Design the pivot that keeps a flicked lever on a wheel of a pendant. The lever is 0.8 mm thick, has a 1.6 mm bore and must swing freely with 0.15 mm of float; a spring hooks into a 0.9 mm hole 2.26 mm from the pivot's axis and pulls with up to 1.8 N. The wheel's spoke beneath is brass, 3 mm wide and 1.5 mm thick, with a 1 mm hole. As the wheel turns, a fixed piece passes as little as 1.7 mm above the spoke and the pendant's face lies 1.9 mm below it. The pivot is never taken out, it meets sweat, and the workshop needs 200 a year.

Riveting a plain pin would pinch the lever, so the pin has a shoulder. It is 1.55 mm in diameter for the 1.6 mm bore and 0.95 mm long, which is the lever plus its float. The shoulder sits on the spoke and takes the riveting.

The tail is solid, 1 mm in diameter, and peened under the spoke to 1.5 mm across and 0.3 mm high. That leaves 1.6 mm to the face.

The head is 2 mm across and 0.4 mm high. It overlaps the bore by 0.2 mm all round, stays 0.8 mm from the edge of the spring's hole, and passes at least 0.35 mm under the fixed piece.

I turn it from 304 stainless bar, annealed so that the tail can be peened. The spring's 1.8 N is only about 2 MPa of shear in the tail.

The model, in CadQuery:

```python
"""Click rivet. As set: the shoulder leaves the click free, and the tail is peened under the wheel."""

import cadquery as cq

CLICK_T = 0.8
GREAT_T = 1.5
END_PLAY = 0.15
HEAD_EDGE = 0.2
PIN_HEAD_D, PIN_HEAD_H = 2, 0.4
PIN_SHOULDER_D, PIN_TAIL_D, PIN_PEEN_D, PIN_PEEN_H = 1.55, 1, 1.5, 0.3


def turned(*profile):
    """A solid of revolution from (radius, z) points, which start and end on the axis."""
    return cq.Workplane("XZ").polyline(profile).close().revolve(360, (0, 0), (0, 1))


def flat_head(d, z, height):
    return [(d / 2, z), (d / 2, z + height - HEAD_EDGE), (d / 2 - HEAD_EDGE, z + height), (0, z + height)]


shoulder, under = CLICK_T + END_PLAY, -GREAT_T

result = turned((0, under - PIN_PEEN_H), (PIN_TAIL_D / 2, under - PIN_PEEN_H), (PIN_PEEN_D / 2, under - PIN_PEEN_H / 2),
                (PIN_PEEN_D / 2, under), (PIN_TAIL_D / 2, under), (PIN_TAIL_D / 2, 0), (PIN_SHOULDER_D / 2, 0),
                (PIN_SHOULDER_D / 2, shoulder), *flat_head(PIN_HEAD_D, shoulder, PIN_HEAD_H))
```
